Two of these hold the carrying wire of a coffee pot, one on each side, so 100,000 are needed a year. The pivot axis is 139.5 mm above the pot's base; there the wall is 54.8 mm from the pot's axis and leans inward 6.5 degrees toward the top. The 3 mm wire comes down 67.5 mm from the axis, turns inward on a 4.5 mm centre-line radius and ends in a rising tip 57 mm from the axis. This finished hook must be pushed in from outside, turn freely and not pull out. Each piece takes 40 N upward, over open flames, and its inner faces must be coated against rust along with the pot.

The hook needs a thin face to pass through and free space behind it. A square bridge gives both: its face stands 10 mm off the wall, leaving 9 mm behind the 1 mm sheet for the rising tip. It is open above and below, so enamel can flow in and drain out.

The hole is 6 mm, about 5.5 mm once enamelled. That lets the curved 3 mm wire through and leaves it free to turn.

I chose DC01EK steel, welded to the pot along both legs. It is the enamelling grade; on plain DC01 the fired enamel can flake off in fish scales and let rust in. The legs are 16 mm high, and 40 N at 10 mm from the wall bends them with only about 5 MPa (400 N·mm over 85 mm³).

At 100,000 a year a progressive die pierces, notches, bends and parts the strip. The hole's edge stays over 4 mm from the bends, so bending does not distort it.

The model, in CadQuery:

```python
"""Ear. A bridge, open above and below; z = 0 is its face, z points away from the pot and y up its wall."""

from math import radians, sqrt, tan
import cadquery as cq

RIM_Z, NECK_R, TAPER = 176, 50.6, 6.5
PIVOT_Z = 139.5
EAR_W, EAR_H, EAR_BEND_R, EAR_HOLE_D = 18.5, 16, 1, 6
EAR_T, EAR_STAND = 1, 10  # sheet, and room from the wall to the ear's face


def wall_r(z):
    """The cone's outside radius at height z."""
    return NECK_R + (RIM_Z - z) * tan(radians(TAPER))


PIVOT_R = wall_r(PIVOT_Z)
EAR_LEG = round(EAR_STAND + PIVOT_R - sqrt(PIVOT_R ** 2 - (EAR_W / 2 - EAR_T) ** 2), 1)

outside = (
    cq.Workplane("XY", origin=(0, 0, -EAR_LEG))
    .box(EAR_W, EAR_H, EAR_LEG, centered=(True, True, False))
    .edges("|Y and >Z")
    .fillet(EAR_BEND_R + EAR_T)
)
inside = (
    cq.Workplane("XY", origin=(0, 0, -EAR_LEG))
    .box(EAR_W - 2 * EAR_T, EAR_H, EAR_LEG - EAR_T, centered=(True, True, False))
    .edges("|Y and >Z")
    .fillet(EAR_BEND_R)
)
ear = (
    outside.cut(inside)
    .faces(">Z")
    .workplane(origin=(0, 0, 0))
    .hole(EAR_HOLE_D)
)

result = ear
```
